Two identical tubes join a flange to the water-cooled shroud of a vacuum furnace. One feeds water and one returns it, and together with a 3 mm support rod they hold the shroud up.

- Flange end: a socket of 4.1 mm bore, 5 mm deep, with a shoulder that opens into a 3 mm bore.
- Shroud end: a socket of 4.1 mm bore, 2.5 mm deep, with a 2.5 mm hole in its floor.
- The sockets' mouths face each other 135 mm apart on one axis. Both joints part water from vacuum.
- Water: 30 l/h at 6 bar and 20 °C. The whole circuit may drop 1 bar.
- Worst load, with the cell held level: 7.5 N across each tube at the shroud, whose end stays parallel to the flange, and about 50 N along it.
- Vacuum of 1e-10 mbar outside, bakeout at 250 °C, drained.
- Quantity: 80 a year.

The tube is a strut as much as a pipe, and bending sets its wall. It is stock 316L tube, 4 mm outside with a 1 mm wall, sawn square to 142.5 mm. That fills both sockets and leaves 135 mm free. 316L welds to its neighbours and bears both water and bakeout.

With both ends held parallel, the largest moment is 7.5 N × 67.5 mm = 506 N·mm. Over a section modulus of 5.9 mm³ that gives 86 MPa, and the pull along the tube adds about 5 MPa. Annealed 316L yields at about 170 MPa. A 0.5 mm wall would raise the bending to 118 MPa. A 3 × 0.5 mm tube would reach 238 MPa and yield.

The price of the thick wall is a 2 mm bore. Water runs through it at 2.65 m/s and loses about 0.037 × 71 × 3.5 kPa = 9 kPa, or 0.09 bar in each tube, which the circuit can spare.

The part in CadQuery (millimetres):

```python
"""Feed tube."""

import cadquery as cq

MOUTH_Z = 326
SHROUD_L = 190
REAR_Z = MOUTH_Z - SHROUD_L
LINE_D = 4
LINE_WALL = 1
LINE_SOCKET = 5
REAR_SOCKET = 2.5
LINE_Z = 1 - LINE_SOCKET
LINE_L = REAR_Z + REAR_SOCKET - LINE_Z
outside = LINE_D
bore = LINE_D - 2 * LINE_WALL
length = LINE_L

result = cq.Workplane("XY").circle(outside / 2).circle(bore / 2).extrude(length)
```
